Each of a drone's six arms folds down by hand for transport. This is the fixed half of the hinge; 360 a year.

Datum: joint face on the arm's axis, x outboard, z up.

- The fixed arm ends at x -18 in a 40 mm round spigot, with a 6 mm cross sleeve through it at x -38.
- The folding half butts at x 0 and turns down 90° on an 8 mm pin across x 0, z -32. Its knuckle is 20 mm wide with washers, and has a heel 8.5 mm from the pin's axis, which comes up against the roof of the fork at 90° and stops the fold.
- The pin has a 12 mm head at one side, which slides but mustn't turn. A keyway in the head's inboard side, 5.5 mm long, 4.2 mm wide and 2 mm deep, is centred 14 mm from the middle. At the other side, 16 mm disc springs press 17 mm from the middle.
- An upright M8 lock screw at x -8 holds a tongue whose underside is at z 24.3.
- Three leads pass in a 24 mm sleeve centred at z -3.
- Lift closes the joint with 113 N m; handling opens it with 112 N m.

Lift presses the faces together above the pin and pulls on the pin below. Over the 56 mm from the pin to the top edge at z 24, 113 N m makes 2.0 kN, half on each cheek of the fork. Round the 12 mm head a cheek keeps 2 mm above and below, 6.7 mm thick, and sees about 40 MPa.

The lock is worked on every trip, and its thread is cut straight into the part, so the metal is 7075, milled in four set-ups. The end wall is 18 mm thick, so the M8 thread lies clear of the spigot. The thread is 15 mm deep, down to the leads' way.

The sleeve grips the spigot over 57 mm. It is slit underneath and drawn shut by two M3 screws. The fork is 20.3 mm wide, so the springs can pull the knuckle against one cheek. An M4 set screw reaches the pin's head from behind and keeps it from turning.

The model, in CadQuery:

```python
"""Inner joint. The fixed half: a fork for the pin below, the lock's thread above. The pin's head slides in one cheek and draws the knuckle against the other."""

from math import acos, atan2, cos, hypot, sin
import cadquery as cq

TUBE_D = 40
TUBE_PLAY = 0.15  # the pinch screws take it up
CLEAR = {2.5: 2.9, 3: 3.4, 4: 4.5, 5: 5.5, 6: 6.6}
LEAD_IN = 0.5
SLIP = 0.1
SLEEVE_D, SLEEVE_L, END_WALL, FLANGE_L = 46, 75, 18, 14
EAR_HALF, EAR_Z, EAR_START, KEEL_Z, SLIT_W = 7, -29, 40, -23.5, 2
PINCH_X, PINCH_Z, PINCH_SEAT, PINCH_BORE = (49, 67), -25, 6, 6
SAW_D, SLIT_END, SAW_Z = 50, 50, -39
CROSS_X = 38
CROSS_D = 6
CROSS_SEAT = 22.5
CROSS_SPOT = 9
WAY_D = 24
WAY_Z = -3
WAY_EDGE = 1
PIN_D = 8
PIN_Z = -32
LUG_R = 8
LUG_HALF = 17
KNUCKLE_HALF = 8
PIN_HEAD_D = 12
PIN_SPOT = 17
KEY_Y = 14
FIBRE_T = 1
BUSH_FLANGE_T = 1
END_PLAY = 0.3
HEEL = 8.5
CUTTER_R = 4.5
PAD_HALF = 11
PAD_Z = 24
LOCK_X = -8
LOCK_D = 8


def rounded_outline(points):
    """A block across the joint through (x, z) corners; a third number rounds that corner."""
    block = cq.Workplane("XZ").polyline([p[:2] for p in points]).close().extrude(SLEEVE_D, both=True)
    for x, z, radius in [p for p in points if len(p) == 3]:
        block = block.edges(cq.selectors.NearestToPointSelector((x, 0, z))).fillet(radius)
    return block


def sleeve_section(x, lower, upper=None, d=SLEEVE_D):
    """A sleeve's circle at x, with flanks that run tangent from it to corners (half width, z) below and above."""
    r = d / 2

    def tangent(corner, side):
        angle = atan2(corner[1], corner[0]) + side * acos(r / hypot(*corner))
        return r * cos(angle), r * sin(angle)

    def mirrored(point):
        return -point[0], point[1]

    low = tangent(lower, 1)
    section = (
        cq.Workplane("YZ", origin=(x, 0, 0))
        .moveTo(*mirrored(low))
        .lineTo(*mirrored(lower))
        .lineTo(*lower)
        .lineTo(*low)
    )
    if upper:
        high = tangent(upper, -1)
        section = (
            section.threePointArc((r, 0), high)
            .lineTo(*upper)
            .lineTo(*mirrored(upper))
            .lineTo(*mirrored(high))
            .threePointArc((-r, 0), mirrored(low))
        )
    else:
        section = section.threePointArc((0, r), mirrored(low))
    return section.close()


def bore_x(y, z, d, start, end):
    """A flat-bottomed hole along x."""
    return cq.Workplane("YZ", origin=(start, y, z)).circle(d / 2).extrude(end - start)


def bore_y(places, d, start, end):
    """Flat-bottomed holes along y, at (x, z) places."""
    return cq.Workplane("XZ", origin=(0, start, 0)).pushPoints(places).circle(d / 2).extrude(start - end)


def lead_in(point, inward, d, size=LEAD_IN):
    return cq.Solid.makeCone(d / 2 + size, d / 2, size, cq.Vector(*point), cq.Vector(*inward))


LUG_TOP = PIN_Z + LUG_R
LUG_BOTTOM = PIN_Z - LUG_R
FORK_HALF = KNUCKLE_HALF + BUSH_FLANGE_T + FIBRE_T
PIN = [(0, PIN_Z)]
CROSS = [(-CROSS_X, 0)]
PINCH = [(-x, PINCH_Z) for x in PINCH_X]
INNER_SIDE = [
    (0, PAD_Z),
    (0, LUG_TOP),
    (LUG_R, LUG_TOP, 3),
    (LUG_R, LUG_BOTTOM, 7),
    (-FLANGE_L, LUG_BOTTOM, 3),
    (-FLANGE_L, KEEL_Z, CUTTER_R),
    # The sleeve's outline from the side, from its ears round its mouth.
    (-(EAR_START - 4), KEEL_Z, CUTTER_R),
    (-(EAR_START + 2), EAR_Z),
    (-SLEEVE_L, EAR_Z),
    (-SLEEVE_L, PAD_Z),
]

sleeve = sleeve_section(0, (EAR_HALF, EAR_Z)).extrude(-SLEEVE_L)
flange = sleeve_section(LUG_R, (LUG_HALF, LUG_BOTTOM), (PAD_HALF, PAD_Z)).extrude(-LUG_R - FLANGE_L)
half = sleeve.union(flange).intersect(rounded_outline(INNER_SIDE))

# Fork
half = half.cut(
    cq.Workplane("XY", origin=(0, -END_PLAY / 2, PIN_Z + HEEL))
    .rect(2 * (FLANGE_L + CUTTER_R), 2 * FORK_HALF + END_PLAY)
    .extrude(-SLEEVE_D)
)

# Tube seat and cable way
half = (
    half.cut(bore_x(0, 0, TUBE_D + TUBE_PLAY, -SLEEVE_L, -END_WALL))
    .cut(lead_in((-SLEEVE_L, 0, 0), (1, 0, 0), TUBE_D + TUBE_PLAY))
    .cut(bore_x(0, WAY_Z, WAY_D, 0, -END_WALL))
    .cut(lead_in((0, 0, WAY_Z), (-1, 0, 0), WAY_D, WAY_EDGE))
)

# Saw slit
slit_l = 2 * SLEEVE_L - SLIT_END
half = half.cut(
    cq.Workplane("XZ")
    .center(-(SLIT_END + 2 * SLEEVE_L) / 2, SAW_Z)
    .slot2D(slit_l + SAW_D, SAW_D)
    .extrude(SLIT_W / 2, both=True)
)

# Takes a cross sleeve, with a spot face for the screw at each end.
half = half.cut(bore_y(CROSS, CROSS_D + SLIP, SLEEVE_D, -SLEEVE_D))
for side in (-1, 1):
    half = half.cut(bore_y(CROSS, CROSS_SPOT, side * CROSS_SEAT, side * (CROSS_SEAT + SLEEVE_D)))

# Screws across the slit, from -y: counterbore, clearance hole, and the thread beyond the slit.
half = (
    half.cut(bore_y(PINCH, PINCH_BORE, -PINCH_SEAT, -PINCH_SEAT - SLEEVE_D))
    .cut(bore_y(PINCH, CLEAR[3], 0, -PINCH_SEAT))
    .cut(bore_y(PINCH, 3, 0, SLEEVE_D))
)

# Pin, its head and its key
half = (
    half.cut(bore_y(PIN, PIN_D, SLEEVE_D, -SLEEVE_D))
    .cut(bore_y(PIN, PIN_HEAD_D, -SLEEVE_D, 0))
    .cut(bore_x(-KEY_Y, PIN_Z, 4, -FLANGE_L, 0))
)
for side in (-1, 1):
    half = half.cut(bore_y(PIN, PIN_SPOT, side * LUG_HALF, side * 2 * LUG_HALF))

# Lock's thread
half = half.cut(
    cq.Workplane("XY", origin=(LOCK_X, 0, PAD_Z)).circle(LOCK_D / 2).extrude(-(PAD_Z - WAY_Z))
)

result = half
```
